Behind a drone's frame lies a tray with live power connections, and this lid keeps hose water (IP55), sun and propeller wash off them. Take x from the craft's middle, y rearward from the frame's rear face and z up from its top: the tray's rim runs at x ±179 and y 116, with its rear corners cut off by about 30 mm, and its top is at z −32; plates on the frame rise to z 3 beyond x ±94. Leads under the lid reach z 14, and four M4 studs stand on shoulders at x ±130, y 30 and 98, z 16, atop loose pillars that are screwed to the tray from below. A battery socket 96 mm wide stands on the frame, reaches y 13 and z 35 and must stay open from above. Soft sealing tape, 2 mm thick, lies on rim, frame and socket, and 6 mm foam covers the frame's rear face out to x ±182; 300 lids a year.

Sun and daily washing point to ASA, which keeps its colour and toughness outdoors. The lid is injection moulded with 2.5 mm walls and 1.5° of draft.

It is 366 mm wide, 123 mm long and 70 mm high. The roof lies at z 34, which leaves room over the leads and stays just under the socket's top. The upper edges at the sides and back are bevelled by 16 mm.

Sealing sets the gaps. The skirt hangs 4 mm down over the tray's rim with 1.4 mm between them, so the 2 mm tape is squeezed all along. The front edge reaches 3 mm over the frame and is stepped to follow beam and plates at the same gap. Behind the frame's rear face the side walls squeeze the foam's edge by about 1.6 mm. A notch 99 mm wide goes round the battery socket.

Four bosses inside meet the studs' shoulders at z 16 and take M4 inserts. The pillars are screwed into these before the lid goes on. All screwing is done from below, so the roof has no holes.

The part in CadQuery (millimetres):

```python
"""Tail cover, drawn with z from the floor and its back toward -y: the frame's rear face lies at y = -270, its top at z = 418."""

import math
import cadquery as cq

ARM_Z = 386  # arm axes above the floor
BEAM_W = 28
BEAM_H = 64
BEAM_Y = 256
BEAM_TOP, BEAM_BOTTOM = ARM_Z + BEAM_H / 2, ARM_Z - BEAM_H / 2
BAY_Y = BEAM_Y - BEAM_W / 2
FRAME_Y = BEAM_Y + BEAM_W / 2
PLATE_T = 3
PLATE_TAIL_X = 94
LEG_TOP = BEAM_BOTTOM - PLATE_T
COVER_WALL = 2.5
TRAY_WALL = 3
COVER_DRAFT = 1.5
RIM_Z = 382
COVER_GAP = 1.4
COVER_CORNER = 12
TAPE_T = 2
TAIL_PLAN = [(183, -266, 6), (183, -360), (155, -390)]
TAIL_TOP = 452
TRAY_Z = LEG_TOP
TAIL_POSTS = [(130, -300, TRAY_Z, 80), (130, -368, TRAY_Z, 80)]
BATTERY_SOCKET_W = 96


def outline(points, z, r):
    """A polygon at height z; a third number rounds that corner, r rounds the others."""
    corners = [cq.Vector(p[0], p[1], z) for p in points]
    face = cq.Face.makeFromWires(cq.Wire.makePolygon(corners, close=True))
    for p in points:
        radius = p[2] if len(p) > 2 else r
        corner = min(face.Vertices(), key=lambda v: math.hypot(v.X - p[0], v.Y - p[1]))
        face = face.fillet2D(radius, [corner])
    return face.outerWire()


def both_sides(half):
    return [*half, *[(-p[0], *p[1:]) for p in half[::-1]]]


def cover_prism(plan, inset, z, height):
    """The plan, set in and drafted away from z."""
    prism = (
        cq.Workplane("XY", origin=(0, 0, z))
        .add(outline(both_sides(plan)[::-1], z, COVER_CORNER))
        .toPending()
    )
    if inset:
        prism = prism.offset2D(-inset, "intersection")
    return prism.extrude(height, taper=COVER_DRAFT)


def tail_body(inset):
    top, bevel = TAIL_TOP - inset, 16 - 0.6 * inset
    side, back = TAIL_PLAN[0][0] - inset, TAIL_PLAN[-1][1] + inset
    front_view = (
        cq.Workplane("XZ")
        .polyline(both_sides([(side + 5, TRAY_Z), (side + 5, top - bevel - 5), (side - bevel - 5, top + 5)]))
        .close()
        .extrude(400)
    )
    side_view = (
        cq.Workplane("YZ")
        .polyline([(0, TRAY_Z), (back - 5, TRAY_Z), (back - 5, top - bevel - 5), (back + bevel + 5, top + 5), (0, top + 5)])
        .close()
        .extrude(400, both=True)
    )
    return cover_prism(TAIL_PLAN, inset, RIM_Z, top - RIM_Z).intersect(front_view).intersect(side_view)


def mirrored(posts):
    return [(side * x, *rest) for x, *rest in posts for side in (-1, 1)]


PLATE_TOP = BEAM_TOP + PLATE_T


def deck(above):
    """The cross beam and its corner plates as seen from the front, grown by this much."""
    step = PLATE_TAIL_X - above
    return (
        cq.Workplane("XZ")
        .polyline(both_sides([(220, TRAY_Z), (220, PLATE_TOP + above), (step, PLATE_TOP + above), (step - 0.1, BEAM_TOP + above)]))
        .close()
        .extrude(300)
    )


def round_socket(gap):
    """The battery socket's plan, grown by this much and open toward the battery."""
    return (
        cq.Sketch()
        .rect(BATTERY_SOCKET_W + 2 * gap, 82 + 2 * gap)
        .vertices()
        .fillet(3 + gap)
        .reset()
    )


def cover_cutouts():
    """The step that clears the frame, and the notch round the battery socket."""
    step = (
        cq.Workplane("YZ")
        .polyline([(-FRAME_Y - 1.2, TRAY_Z), (-FRAME_Y - 0.3, PLATE_TOP + TAPE_T), (-200, PLATE_TOP + TAPE_T), (-200, TRAY_Z)])
        .close()
        .extrude(220, both=True)
        .intersect(deck(COVER_GAP))
    )
    notch = (
        cq.Workplane("XY", origin=(0, -BAY_Y, BEAM_TOP))
        .placeSketch(round_socket(COVER_GAP + 0.1))
        .extrude(TAIL_TOP - BEAM_TOP + 6, taper=0.6)
    )
    return step.union(notch)


room = tail_body(COVER_WALL)
for x, y, z, length in mirrored(TAIL_POSTS):  # bosses for M4 inserts
    boss = (
        cq.Workplane("XZ", origin=(x, y, z + TRAY_WALL + length))
        .polyline([(2.5, 0), (5, 0), (5.7, 40), (2.2, 40), (2.5, 9)])
        .close()
        .revolve(360, (0, 0, 0), (0, 1, 0))
    )
    room = room.cut(boss)

cover = tail_body(0).cut(room).cut(cover_cutouts())

result = cover
```
